A trim ring finishes the top edge of a robot's body cover, where people rest their hands. The edge is an egg-shaped loop, about 505 mm long and 440 wide, and rises by about 150 mm from nose to tail in a shallow curve. The ring sits on the cover's 3.8 mm deck, with its outside flush with the edge.

Measured inward from the edge, a light ring starts at 25 mm. Screws come up through the deck at 9 mm, three on each side, 59, 253 and 438 mm behind the nose. They are 3.5 mm tapping screws, 16 mm long, and their heads bear on pads 5.2 mm below the deck's top.

Expect leaning hands, knocks and cleaning agents. One goes on each of 1,500 machines a year.

A solid ring 24 mm wide would sink and warp as it cools. I make it a hollow channel, open below: 24.2 mm wide at the foot, 21 mm high, with walls of 3.1 to 3.7 mm. The inner wall leans outward as it rises, which suits the mould, and its foot ends 0.8 mm short of the light ring.

The channel alone would give the screws nothing to bite. At each of the six places a boss, 6.4 mm thick, stands inside on a cross rib that ties both walls together; this also supports the roof under a leaning hand. The pilot holes are moulded with a slight taper. Ribs as thick as the walls they meet would leave sink marks on the ring's top and sides. Mine are 1.8 mm thick under the 3.2 mm roof, little over half of it, and narrow to 1.4 mm at the foot. Under the roof the channel is only 6.7 mm wide and the bosses fill it, so they still mark the top. I have the ring's outside grained to hide this; its sides lean by 2.8 degrees or more, enough for a fine grain to leave the mould unscuffed.

PP bears knocks and cleaning agents. Injection moulding gives the rising, curved foot in one piece, so the ring lies on the deck all round and needs no joint.

The part in CadQuery (millimetres):

```python
"""Rim. It is drawn in its place on the robot: the nose points toward -x, z is up, and the origin lies on the floor under the drive axle."""

import math
import cadquery as cq

WALL = 3
HULL = [(40, -432, 247, 288, -250, 0.08, 0.76), (240, -421, 237, 282, -212, 0.08, 0.70), (450, -393, 217, 270, -166, 0.09, 0.61),
        (650, -361, 196, 249, -125, 0.12, 0.51), (850, -328, 160, 225, -90, 0.17, 0.42)]
RIM_LINE = [(-355, 674), (-100, 766), (155, 827)]
SHOULDER_DEPTH, SHOULDER_FADE = 14, (-330, -130)
RIM_SECTION = [(0, 0), (0.1, 2), (2.5, 18), (5.5, 21), (13, 21), (15.3, 19), (24.1, 1.2), (24.2, 0), (20.6, 0), (12.3, 17.8), (5.6, 17.8), (3.3, 0)]
RIM_CORE = [(1.6, 0.1), (4.3, 19), (13.6, 19), (22.7, 0.1)]
RIM_SCREW_TURNS, RIM_SCREW_INSET = (-135, -90, -40, 40, 90, 135), 9
PILOT = 2.7


def through(rows, x):
    """The sizes at x on the smooth curve through the rows."""
    weights = [math.prod((x - b[0]) / (a[0] - b[0]) for b in rows if b is not a) for a in rows]
    return [sum(w * r[i] for w, r in zip(weights, rows)) for i in range(1, len(rows[0]))]


def ease(t):
    t = min(max(t, 0), 1)
    return t * t * (3 - 2 * t)


def oval(turn, nose, tail, half, waist, front, rear):
    """A point of a plan outline, at an angle from the nose. Fullness 0 is an ellipse, 1 has nearly square corners."""
    c, s = -math.cos(math.radians(turn)), math.sin(math.radians(turn))
    length, full = (waist - nose, front) if c < 0 else (tail - waist, rear)
    u, v = abs(c) / length, abs(s) / half
    r = (1 - full) / math.hypot(u, v) + full * (u ** 6 + v ** 6) ** (-1 / 6)
    return waist + r * c, r * s


def ring(points):
    steps = [float(s) for s in range(len(points) + 1)]
    return cq.Wire.assembleEdges([cq.Edge.makeSpline([cq.Vector(*p) for p in points], periodic=True, parameters=steps)])


def drawn_in(points, inset):
    """A closed outline (clockwise from above) moved inward."""
    ways = [points[(i + 1) % len(points)] - points[i - 1] for i in range(len(points))]
    return [p + cq.Vector(w.y, -w.x, 0).normalized() * inset for p, w in zip(points, ways)]


def hull_at(z, turn):
    return cq.Vector(*oval(turn, *through(HULL, z)), z)


def sunk(p, depth):
    """A point of the hull moved toward the middle."""
    return p - cq.Vector(p.x - through(HULL, p.z)[3], p.y, 0).normalized() * depth


def rim_z(x):
    return through(RIM_LINE, x)[0]


def shell_at(z, turn):
    """The hull, drawn in above the shoulder."""
    p = hull_at(z, turn)
    return sunk(p, SHOULDER_DEPTH * ease((p.x - SHOULDER_FADE[0]) / (SHOULDER_FADE[1] - SHOULDER_FADE[0])))


def on_line(surface, turn, height):
    """The point of a surface at which z = height(x)."""
    p = surface(500, turn)
    for _ in range(4):
        p = surface(height(p.x), turn)
    return cq.Vector(p.x, p.y, height(p.x))


rim_outline = [on_line(shell_at, t, rim_z) for t in range(-180, 180, 5)]


def round_rim(section):
    """A ring on the shell's top, with a section of (inset, rise)."""
    wires = [ring([(p.x, p.y, rim_z(p.x) + rise) for p in drawn_in(rim_outline, inset)]) for inset, rise in section]
    return cq.Workplane(obj=cq.Solid.makeLoft(wires + wires[:1], True))


def rod(at, d, length, draft):
    """A round bar that stands on a point; with draft it grows wider along its way."""
    wide = d / 2 + length * math.tan(math.radians(draft))
    return cq.Workplane(obj=cq.Solid.makeCone(d / 2, wide, length, at, cq.Vector(0, 0, 1)))


def pilot(at, d, depth):
    """A moulded hole for a tapping screw, with draft."""
    return rod(at, d + 0.15, depth, -0.55)


def rib(at, length, width, height, draft):
    """A radial rib that hangs above a screw's seat and narrows downward."""
    less = 2 * height * math.tan(math.radians(draft))
    plane = cq.Plane(at + cq.Vector(0, 0, height), cq.Vector(at.x - RIM_LINE[1][0], at.y, 0), cq.Vector(0, 0, 1))
    return (
        cq.Workplane(plane)
        .rect(length, width)
        .workplane(offset=-height)
        .rect(length - less, width - less)
        .loft(ruled=True)
    )


def deck_screws():
    """The seats of the screws that come up through the shell's deck."""
    inner = drawn_in(rim_outline, RIM_SCREW_INSET)
    places = [(round(inner[(t + 180) // 5].x, 1), round(inner[(t + 180) // 5].y, 1)) for t in RIM_SCREW_TURNS]
    return [cq.Vector(x, y, round(rim_z(x) - WALL - 2.2, 1)) for x, y in places]


seats = deck_screws()
rim = round_rim(RIM_SECTION)
core = round_rim(RIM_CORE)
# the ribs are 1.8 thick under the roof, little over half of it, against sink marks; the ring's outside is grained to hide those of the bosses
for p in seats:
    rim = rim.union(rib(p, 36, 1.95, 30, 0.6).union(rod(p, 6.4, 30, 0.6)).intersect(core))
for p in seats:
    rim = rim.cut(pilot(p, PILOT, 23))

result = rim
```
